The plastic coolant tank of a chiller has a tail that reaches back from its front column to the filler neck. This bracket carries the tail. The origin is on the steel deck, below the neck's axis; x points right, y rearward, z up.

- The tank's roof is at z 203. The neck, 48 mm across, rises through it.
- Two lugs on the tank's right side end at x 43, with M4 inserts at y -16, z 128 and y 16, z 178.
- The deck has 3.3 mm pilot holes at x 56, y ±22.
- A frame rail on the left has its inner face at x -45, with 4.8 mm holes at y ±22, z 196. Screws enter from outside.
- Above the roof, keep below z 212.
- The bracket is lowered over the neck once the tank stands in place.
- Load: the filled tank, at most 30 N, and hands at the filler.
- Coolant may be spilt on it.
- 1,500 a year.

The deck and the rail are both within reach, so the bracket ties to both. A post on the deck alone would be a 204.5 mm cantilever of thin sheet, and every hand at the filler would sway it.

It is one strip of 1.5 mm galvanised steel, 68 mm wide, laser cut and bent three times. A foot stands on the deck, a web rises past the lugs, a top lies on the tank's roof, and a 14 mm lip hangs against the rail. The zinc covers its faces against spilt coolant.

The foot turns right, away from the tank, so that the top does not cover its screws and they can be driven from above. The lip has 3.3 mm pilots, because its screws come through the rail from outside.

The neck passes a 50 mm hole with 1 mm all round, which lets the bracket drop over it. That leaves 9 mm of sheet on each side. Two 4.8 mm holes in the web take the lug screws.

CAD program (CadQuery, mm):

```python
"""Tank bracket.

x 0 is the web's left face, 43 mm right of the neck's axis; y and z are the brief's.
The places among the constants count from the chiller's own origin.
"""

import cadquery as cq

SIDES = (-1, 1)
CLEAR_M4 = 4.8
TAPPING_PILOT = 3.3
FRAME = 1.5
PAN = 2
POST_X = 190.5
INNER_X = POST_X - FRAME
DECK_Z = 429
BRACKET_FOOT = 22
TANK_ROOF = 632
TANK = cq.Vector(-142, 0, DECK_Z)
NECK = cq.Vector(TANK.x, 160, TANK_ROOF)  # the neck's foot, on the tank's roof
NECK_THREAD = (48, 3)
TANK_BRACKET_WIDE = 68
TANK_BRACKET_X = -99
TANK_SCREWS = [(TANK_BRACKET_X + 13, NECK.y + s * 22) for s in SIDES]
TANK_RAIL_Z, TANK_BRACKET_LIP = 625, 14  # the bracket's far end is screwed to the left top rail
TANK_LUGS = [(NECK.y + s * 16, 582 + s * 25) for s in SIDES]  # the tank's tail hangs by them on the bracket

half, top = TANK_BRACKET_WIDE / 2, TANK_ROOF + FRAME - DECK_Z
back = 2 * FRAME  # from a bend's outside corner to where the flat begins
rail = PAN - INNER_X - TANK_BRACKET_X

# The folded sheet, seen from the side
bracket = (
    cq.Workplane("XZ")
    .moveTo(BRACKET_FOOT, 0)
    .lineTo(back, 0)
    .tangentArcPoint((0, back), relative=False)
    .lineTo(0, top - back)
    .tangentArcPoint((FRAME - back, top - FRAME), relative=False)
    .lineTo(rail + back, top - FRAME)
    .tangentArcPoint((rail + FRAME, top - back), relative=False)
    .lineTo(rail + FRAME, top - TANK_BRACKET_LIP)
    .lineTo(rail, top - TANK_BRACKET_LIP)
    .lineTo(rail, top - back)
    .tangentArcPoint((rail + back, top), relative=False)
    .lineTo(FRAME - back, top)
    .tangentArcPoint((FRAME, top - back), relative=False)
    .lineTo(FRAME, back)
    .tangentArcPoint((back, FRAME), relative=False)
    .lineTo(BRACKET_FOOT, FRAME)
    .close()
    .extrude(half, both=True)
)

neck_hole = (
    cq.Workplane("XY", origin=(NECK.x - TANK_BRACKET_X, 0, top - FRAME))
    .circle((NECK_THREAD[0] + 2) / 2)
    .extrude(FRAME)
)
lug_holes = (
    cq.Workplane("YZ")
    .pushPoints([(y - NECK.y, z - DECK_Z) for y, z in TANK_LUGS])
    .circle(CLEAR_M4 / 2)
    .extrude(FRAME)
)
foot_holes = (
    cq.Workplane("XY")
    .pushPoints([(x - TANK_BRACKET_X, y - NECK.y) for x, y in TANK_SCREWS])
    .circle(CLEAR_M4 / 2)
    .extrude(FRAME)
)
rail_holes = (
    cq.Workplane("YZ", origin=(rail, 0, 0))
    .pushPoints([(y - NECK.y, TANK_RAIL_Z - DECK_Z) for _, y in TANK_SCREWS])
    .circle(TAPPING_PILOT / 2)
    .extrude(FRAME)
)

result = bracket.cut(neck_hole).cut(lug_holes).cut(foot_holes).cut(rail_holes)
```
